To close the chuck of a welding positioner, the welder turns its scroll by hand with two of these, set opposite each other on the scroll's rim; that makes 2,000 a year. The rim is 176 mm in diameter, the table beneath has a radius of 157.5 mm, and the gap between the table's top and the chuck's overhanging edge, which reaches out to 100 mm radius, is 16 mm high. A hand pushes with up to 150 N at about 175 mm from the axis, in gloves and among spatter, and the scroll, of case-hardening steel, goes through the hardening furnace with these already on it.

The hand needs to get round the lever, and over the table there is too little height for fingers. The lever therefore reaches 188 mm from the axis, 30 mm past the table's rim.

It is a flat bar, laser-cut from 8 mm S235. That thickness takes half of the 16 mm gap and leaves 8 mm to share above and below. S235 is low in carbon, so it welds to the scroll and comes through the furnace without turning brittle right through.

The inner end is cut to an 88 mm radius and lies against the scroll's rim along its full 25 mm width, which gives the weld a close joint. Bending there is 150 N x 87 mm = 13 N m, about 16 MPa on a section of 25 x 8 mm. The outer corners are rounded to 10 mm for the hand.

CAD program (FreeCAD, mm):

```python
"""Chuck lever."""

import FreeCAD as App
import Part
from FreeCAD import Vector

SCROLL_D = 176
LEVER_R = 188
LEVER_W = 25
LEVER_T = 8

lever = Part.makeBox(LEVER_R, LEVER_W, LEVER_T, Vector(0, -LEVER_W / 2, 0))
corners = [e for e in lever.Edges
           if e.CenterOfMass.x > LEVER_R - 0.1 and abs(e.Length - LEVER_T) < 0.1]
lever = lever.makeFillet(10, corners)

# the cylinder's seam is turned to -x, clear of the lever
scroll = Part.makeCylinder(SCROLL_D / 2, LEVER_T).rotated(Vector(0, 0, 0), Vector(0, 0, 1), 180)
lever = lever.cut(scroll).removeSplitter()

result = lever
Part.show(result)
```
